In our hot air blower two heater leads pass from the fan's suction side to its pressure side. Air that leaks back along them is lost to the nozzle, so their duct needs a plug.

Radii are from the blower's axis. The duct goes through a plastic carrier. It is 14.6 mm wide with R3.3 corners, its inner wall is at radius 33.7, and it is open outward, where the blower's shell closes it at about radius 39.6. On the suction side the carrier's face is flat, and a ledge of the shell covers everything beyond radius 38.4, level with that face. The plug goes in from the suction side, before the carrier enters the shell.

The leads are about 3 mm over their silicone insulation, carry 14.4 A, and lie at radius 36.3, 3.9 mm either side of the middle. The pressure is 3 kPa, pushing toward the suction side. One per machine, 1,000 machines a year.

The plug has to close on plastic walls, on the shell and on two leads at once, so it is moulded in silicone, which is soft and stands the leads' warmth.

- **Body.** 6 mm deep and 15.2 mm wide, 0.3 mm over the duct on each side. Its outer face is an arc of radius 39.8, so the shell squeezes it when the carrier goes in.
- **Lip.** 1.5 mm thick, and 1.5 mm wider than the duct on three sides. It lies on the carrier's face and stops the plug from slipping through. It ends at radius 38.4, beside the ledge.
- **Hold.** The body's outer 1.4 mm lies under the ledge. Air at 3 kPa on about 90 mm² pushes with only 0.3 N, and the ledge takes it.
- **Lead holes.** Two of 3 mm; the squeezed body closes them on the leads.

Lip and body meet in one plane, so a two-plate mould without slides will do.

The model, in CadQuery:

```python
"""Duct seal."""

import cadquery as cq

DUCTS, DUCT_SIZE, DUCT_R, LEDGE_R = [(0, 38.5), (0, -38.5)], (14.6, 9.6), 3.3, 38.4
SEAL_L, SEAL_LIP, SEAL_SQUEEZE, SEAL_HOLES, SEAL_BORES = 6, 1.5, 0.3, [(x, 36.3) for x in (-3.9, 3.9, 0)], (3, 3, 2.4)


def level(z):
    return cq.Workplane("XY", origin=(0, 0, z))


def pad(at, size, z, radius, height):
    """A block with rounded corners, standing on z."""
    return (
        level(z)
        .center(*at)
        .rect(*size)
        .extrude(height)
        .edges("|Z")
        .fillet(radius)
    )


leads = 2

seal = pad(
    DUCTS[0], [size + 2 * SEAL_SQUEEZE for size in DUCT_SIZE], 0, DUCT_R + SEAL_SQUEEZE, SEAL_L
).intersect(level(0).circle(79 / 2 + SEAL_SQUEEZE).extrude(SEAL_L))

# its lip lies on the carrier, and its rim under the shell's ledge
lip = pad(
    DUCTS[0], [size + 2 * SEAL_LIP for size in DUCT_SIZE], SEAL_L, DUCT_R + SEAL_LIP, SEAL_LIP
).intersect(level(SEAL_L).circle(LEDGE_R).extrude(SEAL_LIP))
seal = seal.union(lip)

for at, d in zip(SEAL_HOLES[:leads], SEAL_BORES):
    seal = seal.cut(level(0).moveTo(*at).circle(d / 2).extrude(SEAL_L + SEAL_LIP))

result = seal
```
